- Carries a colour sensor at the front of a robot car, facing forward.
- Datum: the middle of the plate's lower edge, on the deck's top; x across, y up, in mm.
- Behind it stand two brackets, 9 wide and 27 tall, with M4 holes at (±12.5, 13.5).
- The sensor's board is 15.5 × 20.5 with its middle at (0, 14.5). It lies flat against the front and has M2 holes at (±4.8, 21.9).
- The sensor's connector, 15.24 × 2.5, points backward at (0, 6) and must be reached from behind.
- M4 screw heads are 8 across.
- Load: the car's full push, 6 N, on the middle, if it runs against an overhanging edge.
- 2,000 a year.

A flat plate with five openings needs no mould at this volume. I cut it by laser from 3 mm acrylic, in white.

It measures 34 × 27 mm, which covers both brackets exactly: their outer sides lie at 17 mm, and they are 27 mm tall. The M4 holes are 4.2 mm, and the screw heads clear the sensor's board by 0.75 mm.

A slot of 16 × 3.2 mm passes the connector with over 0.3 mm all round, so the board can lie flat. Two 2.2 mm holes take its M2 screws, with nuts behind.

Against an overhanging edge, the plate bends between brackets 25 mm apart: 6 N × 25 / 4 = 38 N mm. Across the slot 23.8 mm of height is left, or 36 mm³, so the stress is about 1 MPa.

CAD program (CadQuery, mm):

```python
"""Nose plate. y is up from the deck, z is forward."""

import cadquery as cq

SIDES = (-1, 1)
GRID = 9
GRID_HOLE = 4.2  # M4 clearance
UPRIGHT_HOLES = (1.5 * GRID, 2.5 * GRID)
CLEAR = {2: 2.2, 2.5: 2.9, 3: 3.4, 4: 4.5}  # clearance holes by thread
NOSE_ANGLE_Y = 12.5
NOSE_W, NOSE_H, NOSE_T, NOSE_CORNER = 34, 27, 3, 0.5
NOSE_SLOT = (16, 3.2)
COLOUR_Z = 14.5
COLOUR_HOLES = [(side * 4.8, 7.4) for side in SIDES]
COLOUR_PINS_Y = -8.5


def moved(places, by):
    return [(x + by[0], y + by[1]) for x, y in places]


plate = (
    cq.Workplane("XY")
    .box(NOSE_W, NOSE_H, NOSE_T, centered=(True, False, False))
    .edges("|Z")
    .fillet(NOSE_CORNER)
)
grid_holes = (
    cq.Workplane("XY")
    .pushPoints([(side * NOSE_ANGLE_Y, UPRIGHT_HOLES[0]) for side in SIDES])
    .circle(GRID_HOLE / 2)
    .extrude(NOSE_T)
)
colour_holes = (
    cq.Workplane("XY")
    .pushPoints(moved(COLOUR_HOLES, (0, COLOUR_Z)))
    .circle(CLEAR[2] / 2)
    .extrude(NOSE_T)
)
slot = (  # passes the colour sensor's header
    cq.Workplane("XY")
    .center(0, COLOUR_Z + COLOUR_PINS_Y)
    .rect(*NOSE_SLOT)
    .extrude(NOSE_T)
    .edges("|Z")
    .fillet(0.5)
)

result = plate.cut(grid_holes).cut(colour_holes).cut(slot)
```
